Rotor vibration would blur a drone's video, so its camera gimbal hangs on four soft dampers. This part joins the gimbal's roll motor to them.

Datum: the roll axis, on the motor's rear face; x across, z up.

- Motor: 15 mm across, with a centring spigot 5 mm across and 0.6 mm high. M1.6 threads at x ±4.5, 2.2 mm deep.
- The motor's lead leaves rearward at z 5.4. Its plug must pass through the part and needs 7.4 × 2 mm.
- The leads of the camera and the pitch motor run rearward through the motor's hollow shaft, and on through the part. Their plugs need a hole 3 mm across.
- Dampers: at x ±10, z 0 and at x ±7, z 8.5. Each has a neck 2.6 mm across and 2 mm long between wider heads, and is pulled through.
- A circuit board lies at z 12.2. The dampers' other ends sit in a wall 6.5 mm behind the datum.
- The gimbal weighs 25 g, its centre about 23 mm ahead; the motor's torque peaks at 8 mN·m.
- Production: 20,000 a year.

The loads are tiny: 0.25 N at 23 mm is about 6 N·mm. What matters is that motor and dampers meet in one light piece that is much stiffer than the dampers. A flat plate does this.

It is 2 mm thick, which fills the dampers' necks and lets 4 mm screws enter the motor's threads by 2 mm. It also leaves 4.5 mm of free space before the wall behind for the dampers to work in.

The outline is 25.4 mm wide and 19.9 mm high and follows the holes, with 1.4 mm of material outside the widest pair. It ends 0.8 mm below the board.

A 5.1 mm hole centres the motor and passes the two leads from its shaft, and a 7.4 × 2 mm slot above it passes the motor's own plug. All openings run straight through, so a simple mould forms them without later drilling. PC is tough enough for the thin edges when the dampers are pulled in.

The model, in CadQuery:

```python
"""Gimbal mount, in the drone's coordinates: the brief's datum lies at (0, -90.5, 20), and +y points to the rear."""

import cadquery as cq


def both_sides(points):
    return [(way * x, y) for x, y in points for way in (1, -1)]


CLEAR = 1.9
PLUG_SLOT = (7.4, 2)
GIMBAL_AT = (0, -113.7, 20)
BACK_Y = (13.5, 16.7)
TORQUE_H = 6.5
TORQUE_PCD = 9
TORQUE_PILOT = 5
FLANGE_T = 2
TORQUE_LEAD = 5.4
MOUNT_Y = GIMBAL_AT[1] + BACK_Y[1] + TORQUE_H
DAMPERS = both_sides([(10, GIMBAL_AT[2]), (7, 28.5)])
DAMPER_NECK = 2.6


def mirrored(half):
    return [*half, *((-x, y) for x, y in half[::-1])]


centre = GIMBAL_AT[2]
TORQUE_HOLES = both_sides([(TORQUE_PCD / 2, centre)])

mount = (
    cq.Workplane("XZ", origin=(0, MOUNT_Y, 0))
    .polyline(mirrored([
        (4, centre - 8.5),
        (DAMPERS[0][0] + 2.7, centre - 2),
        (DAMPERS[0][0] + 2.7, centre + 3),
        (DAMPERS[2][0] + 2.7, DAMPERS[2][1] + 1.5),
        (DAMPERS[2][0] + 1, DAMPERS[2][1] + 2.9),
    ]))
    .close()
    .pushPoints(DAMPERS)
    .circle(DAMPER_NECK / 2)
    .pushPoints([(0, centre)])
    .circle(TORQUE_PILOT / 2 + 0.05)
    .pushPoints(TORQUE_HOLES)
    .circle(CLEAR / 2)
    .pushPoints([(0, centre + TORQUE_LEAD)])
    .rect(*PLUG_SLOT)
    .extrude(-FLANGE_T)
)

result = mount
```
